Please design the narrow upright slat for a garden chair's back. There are six in each chair, or 120,000 a year. Three stand on each side, centred 110.5, 138 and 165.5 mm from the chair's middle, and all six must be the same piece. The posts' inner faces are at 180 mm, and a nut head stands 2.3 mm in from each, right beside the outermost slat.

Two cross rails, 35 mm wide and 232 mm apart between centres, lie behind the slats. Screws of 3.5 mm come forward through the rails on their centre lines and reach 9 mm into the slat. Nothing may show on the face. The back takes 410 N over nine slats, about 46 N each. Rain must run off between them.

The outermost place sets the width. From its centre at 165.5 mm to the nut head at 177.7 mm there is 12.2 mm, so a 23 mm slat clears the head by 0.7 mm. At the 27.5 mm pitch it also leaves 4.5 mm gaps for drainage.

Thickness follows from the screws. They enter 9 mm, the pilots are 9.5 mm deep, and 12 mm of acacia leaves 2.5 mm unbroken under the face. Bending asks for less: 46 × 232/4 ≈ 2.7 N·m gives about 5 MPa.

The slat is 312 mm long and runs 40 mm past each rail's centre. It is a moulded strip, cut to length, with two 2.5 mm pilots in its back. Edges that meet the sitter are rounded to 2 mm, as are the long back edges; the back's end edges stay square.

CAD program (CadQuery, mm):

```python
"""Narrow back slat."""

import cadquery as cq

EASE = 2  # radius of the edges
SLAT_T = 12
NARROW_W = 23
PILOT = 2.5
SLAT_PILOT_DEPTH = 9.5
BACK_L = 312
BACK_RAIL_IN = 40  # from the slats' ends
BACK_PILOTS = (BACK_RAIL_IN, BACK_L - BACK_RAIL_IN)
length = BACK_L
width = NARROW_W
pilots = BACK_PILOTS

strip = (
    cq.Workplane("XY")
    .box(length, width, SLAT_T, centered=(False, True, False))
    .edges("|X or >Z")
    .fillet(EASE)
)
holes = (
    cq.Workplane("XY")
    .pushPoints([(x, 0) for x in pilots])
    .circle(PILOT / 2)
    .extrude(SLAT_PILOT_DEPTH)
)

result = strip.cut(holes)
```
